The wearing contact of a gripper that holds aluminium slugs at up to 450 °C. It must be replaceable on the robot with one hand tool.

- Seat: a flat-floored pocket in a steel finger, 20.1 mm wide and 3 mm deep, open at the finger's front. Its rear wall is 30 mm behind that front, with 3.5 mm corner radii.
- Fixing: one M8 × 20 screw through 9 mm of finger, 15 mm behind the front, on the pocket's centre line.
- The contact must lie 27 mm above the pocket's floor.
- Slugs may enter only 10 mm past the finger's front, so contact must be made within that depth.
- Load: 3.1 kN straight into the seat, plus friction along the slug; 3.4 kN out of the seat if the slug sticks.
- It should bite a little into the hot metal.
- 600 a year, plus spares.

The slug's heat sets the treatment. O1 tool steel is hardened through and tempered at 480 °C, above the slug's 450 °C, so service does not draw it softer; 47 HRC remains. It is milled soft, and the seat is ground after hardening.

The block is 20 × 30 mm and 27 mm high. A 7 mm bevel at 45° on the front puts the edge 7 mm behind the finger's face, inside the 10 mm allowed. Behind a 0.5 mm land the top falls away at 20°, so only the edge touches. A round slug first meets only the middle of that land. Even spread over all 20 mm, 3.1 kN gives 310 MPa, enough to mark hot aluminium.

Gripping presses the tooth into its seat. A stuck slug pulls 8 mm in front of the screw, which then carries 3.4 × 23 / 15 = 5.2 kN, well within an M8. It engages 11 mm of a 14 mm thread. The rear corners have 4 mm radii, to clear the pocket's 3.5 mm.

The part in FreeCAD (millimetres):

```python
"""Tooth. Its edge lies near the front, so that it reaches a thin slug. Origin: the middle of its seat; z toward the edge."""

from math import radians, tan
import FreeCAD as App
import Part
from FreeCAD import Vector


def tand(angle):
    return tan(radians(angle))


EDGE = 1
SMALL_EDGE = 0.3
M8 = 8
TOOTH_W, TOOTH_L, BEVEL_L = 20, 27, 7
TOOTH_DEPTH, TOOTH_LAND, BEVEL_ANGLE, RELIEF_ANGLE, TOOTH_R = 30, 0.5, 45, 20, 4
TOOTH_TAPPED, TOOTH_DRILLED, M8_CORE, DRILL_POINT = 14, 18, 6.8, 140
TOOTH_EDGE = -TOOTH_DEPTH / 2 + BEVEL_L * tand(BEVEL_ANGLE)


def profile(points):
    """A face through points."""
    return Part.Face(Part.makePolygon(points + points[:1]))


rear = TOOTH_DEPTH / 2
side = [(-rear, 0), (rear, 0), (rear, TOOTH_L - (rear - TOOTH_EDGE - TOOTH_LAND) * tand(RELIEF_ANGLE)), (TOOTH_EDGE + TOOTH_LAND, TOOTH_L), (TOOTH_EDGE, TOOTH_L), (-rear, TOOTH_L - BEVEL_L)]
hole = [(0, 0), (M8 / 2, 0), (M8 / 2, TOOTH_TAPPED - EDGE), (M8_CORE / 2, TOOTH_TAPPED), (M8_CORE / 2, TOOTH_DRILLED - M8_CORE / 2 / tand(DRILL_POINT / 2)), (0, TOOTH_DRILLED)]

tooth = Part.makeBox(TOOTH_W, TOOTH_DEPTH, TOOTH_L, Vector(-TOOTH_W / 2, -TOOTH_DEPTH / 2, 0))
corners = [e for e in tooth.Edges if abs(e.CenterOfMass.x) > TOOTH_W / 2 - 0.01 and e.CenterOfMass.y > rear - 0.01]
tooth = tooth.makeFillet(TOOTH_R, corners)
tooth = tooth.common(profile([Vector(-TOOTH_W, y, z) for y, z in side]).extrude(Vector(2 * TOOTH_W, 0, 0)))
tooth = tooth.makeChamfer(SMALL_EDGE, [e for e in tooth.Edges if e.CenterOfMass.z < 0.01])
tooth = tooth.cut(profile([Vector(x, 0, z) for x, z in hole]).revolve(Vector(0, 0, 0), Vector(0, 0, 1), 360))

result = tooth
Part.show(result)
```
